One part must carry a door drive's boards and covers, about 0.8 kg in all, from a bracket at one end. Someone pushing in a plug may press 40 N at the far end, 200 mm away.

Positions are (distance from the bracket end, height from mid-height); depth is from the rear face.

- Bracket behind: M3 screws at (8.5,±34.5), (21,±34.5), from the front through the main board and through 6 mm round spacers that stand on the rail, their ends chamfered 0.3 mm.
- Main board: 77 mm high, its back at depth 12. Pressed standoffs, 4.2 mm, at (186.5,±34.5), (103.5,-34.5), (103.5,20).
- Second board: same standoffs at (216,-30.5), (204.5,14), (115,-30.5), (115,7.5).
- Small cover: one at (207.5,34.5).
- Long cover: M3 screws from below at distances 53.5 and 203.5, depth 7.5.

Height up to 90 mm, length up to 230. 3,000 a year, indoors.

A flat 3 mm strip would bend about 8 mm under 40 N at 200 mm. With a flange along each edge it bends about 0.4 mm, so the rail is a channel. A constant section with different wall thicknesses is what extrusion gives, in 6063-T6, sawn to 223.5 mm.

The web is 3 mm thick and the flanges 2 mm, 16 mm deep overall. At 82 mm high, the channel leaves 78 mm inside, half a millimetre above and below the main board.

The long cover's M3 screws need thread, and 2 mm holds only four turns. The lower flange is therefore 3 mm thick where it is tapped, which gives six. This land slopes away by depth 11.5, half a millimetre before the board's back.

A 3.5 mm land would hold seven turns, but foul the lower two bracket spacers: they reach 37.5 mm below mid-height, just where its face would lie, and their ends would overlap the bevel between land and web by 0.2 mm. At 3 mm the land clears the spacers by 0.3 mm.

All the other holes go straight through the web, so one drilling jig serves them: nine of 4.2 mm for the standoffs and four of 3.4 mm for the bracket screws.

The part in build123d (millimetres):

```python
"""Control rail. The bracket end is at x = -121.5, and distances from it run toward -x; the rear face is at y = -23, and depths run toward -y; z is the height from mid-height."""

import math
from build123d import *

CORE_DRAFT = 2
RAIL_X, RAIL_Y, RAIL_H, RAIL_D, RAIL_WEB, RAIL_FLANGE = (-345, -121.5), -23, 82, 16, 3, 2
LAND_T, LAND_Y = 3, -34  # the lower flange is thicker where it is tapped, but clears the bracket spacers
RAIL_SCREWS = [(x, z) for x in (-142.5, -130) for z in (34.5, -34.5)]  # they hold the control to its bracket from the front, through the logic board
LOGIC_HOLES = [(-308, 34.5), (-308, -34.5), (-225, -34.5), (-225, 20)]
DRIVE_HOLES = [(-337.5, -30.5), (-326, 14), (-236.5, -30.5), (-236.5, 7.5)]
COVER_SCREWS = (-325, -175)
COVER_SCREW_Y = -30.5
HOOD_SCREW = (-329, 34.5)


def tan(degrees):
    return math.tan(math.radians(degrees))


def corners(points):
    """A closed outline through (x, y) or (x, y, radius), as lines (a, b) and arcs (a, middle, b)."""
    turns = []
    for before, here, after in zip(points[-1:] + points[:-1], points, points[1:] + points[:1]):
        p = Vector(*here[:2])
        if len(here) == 2 or not here[2]:
            turns.append([p])
            continue
        u, v = (Vector(*before[:2]) - p).normalized(), (Vector(*after[:2]) - p).normalized()
        half = math.radians(u.get_angle(v)) / 2
        turns.append([p + u * (here[2] / math.tan(half)), p + (u + v).normalized() * (here[2] / math.sin(half) - here[2]), p + v * (here[2] / math.tan(half))])
    runs = [run for this, following in zip(turns, turns[1:] + turns[:1]) for run in (this, [this[-1], following[0]]) if (run[0] - run[-1]).length > 1e-6]
    return [tuple((p.X, p.Y) for p in run) for run in runs]


def drawn(runs, plane=Plane.XY):
    """The face inside a closed chain of lines and arcs."""
    edges = [Edge.make_line(*run) if len(run) == 2 else Edge.make_three_point_arc(*run) for run in runs]
    face = Face(Wire(edges))
    return plane * (face if face.normal_at().Z > 0 else -face)


def outline(points, plane=Plane.XY):
    return drawn(corners(points), plane)


def section(contour):
    return outline(contour, Plane.XZ)


def post(at, r, z0, z1, draft=CORE_DRAFT):
    """A round boss or core: radius r at z0, wider toward z1 by its draft."""
    return Pos(*at) * Solid.revolve(section([(0, z0), (r, z0), (r + abs(z1 - z0) * tan(draft), z1), (0, z1)]), 360, Axis.Z)


def from_front(x, z, y=0):
    """Stands a piece's z axis toward the front, its own y upward."""
    return Location(Plane((x, y, z), x_dir=(1, 0, 0), z_dir=(0, -1, 0)))


RAIL_FRONT = RAIL_Y - RAIL_WEB


def rail_flange(root):
    """The corners round one flange that is so thick at the web."""
    land = [(LAND_Y - 0.5, RAIL_FLANGE), (LAND_Y, root)] * (root > RAIL_FLANGE)
    return [(y, RAIL_H / 2 - inset) for y, inset in [(RAIL_Y, 0.5), (RAIL_Y - 0.5, 0), (RAIL_Y - RAIL_D, 0), (RAIL_Y - RAIL_D, RAIL_FLANGE), *land, (RAIL_FRONT - 0.5, root), (RAIL_FRONT, root + 0.5)]]


RAIL_SECTION = [*rail_flange(RAIL_FLANGE), *((y, -z) for y, z in rail_flange(LAND_T)[::-1])]
RAIL_HOLES = [*((at, 4.2) for at in [*LOGIC_HOLES, *DRIVE_HOLES, HOOD_SCREW]), *((at, 3.4) for at in RAIL_SCREWS)]

with BuildPart() as rail:
    extrude(outline(RAIL_SECTION, Plane.YZ.offset(RAIL_X[0])), RAIL_X[1] - RAIL_X[0])
    add([*(Solid.make_cylinder(d / 2, RAIL_WEB, Plane(from_front(*at, RAIL_Y))) for at, d in RAIL_HOLES),
         *(post((x, COVER_SCREW_Y), 3 / 2, -RAIL_H / 2, LAND_T - RAIL_H / 2, 0) for x in COVER_SCREWS)], mode=Mode.SUBTRACT)

result = rail.part
```
